A fuel filler lies under a vehicle's sloping front deck, and the crew must reach it by hand without tools other than a coin. The deck is 3 mm thick and has an opening of 742 x 554 mm with 4 mm corners. Under it runs a ledge whose own opening is 712 x 528 mm about the same centre. Two aluminium weld-on hinges sit on one long side, 281 mm from the middle. Two quarter-turn latches with 12 mm necks and cams that reach 38 mm hold the other. The closed lid should lie flush. The space below may get wet. Five a year.

To lie flush on the ledge the lid must be as thick as the deck, so it is 3 mm sheet. 5052-H32 aluminium takes the welded hinges and keeps the weight to 3.3 kg, light enough for one hand. It is a flat laser-cut blank with no folds.

At 736 x 548 mm it has a 3 mm gap all round and rests on 10 to 12 mm of ledge. The latches sit 238 mm from the middle. From there the cams reach to 276 mm, which is 12 mm under the ledge. Their 12.5 mm holes lie 270 mm to each side, so both far corners are held down.

Between the latches two 25 mm holes, 80 mm apart, take two fingers to lift the lid. They save a handle that would stand above the deck. They also let rain in, which the brief allows.

The part in FreeCAD (millimetres):

```python
"""Lid. Over the fuel filler; y points from its hinges to its latches."""

import FreeCAD as App
import Part
from FreeCAD import Vector

SKIN = 3.04
LATCH_DROP = 36
LID_W = 736
LID_H = 548
LID_LATCHES = (-270, 270)
LID_FINGER_HOLES = (-40, 40)


def oblong(w, h, t, r):
    """A plate centred on the origin, with rounded upright edges."""
    plate = Part.makeBox(w, h, t, Vector(-w / 2, -h / 2, 0))
    corners = [e for e in plate.Edges if e.BoundBox.ZLength > t / 2]
    return plate.makeFillet(r, corners)


def holes(d, depth, points):
    """Cylinders to cut, from the XY plane along its normal."""
    return [Part.makeCylinder(d / 2, depth, Vector(x, y, 0)) for x, y in points]


STUD_HOLE = 12.5

lid = oblong(LID_W, LID_H, SKIN, 2)
lid = lid.cut(holes(STUD_HOLE, SKIN, [(x, LID_H / 2 - LATCH_DROP) for x in LID_LATCHES]))
lid = lid.cut(holes(25, SKIN, [(x, LID_H / 2 - LATCH_DROP) for x in LID_FINGER_HOLES]))

result = lid
Part.show(result)
```
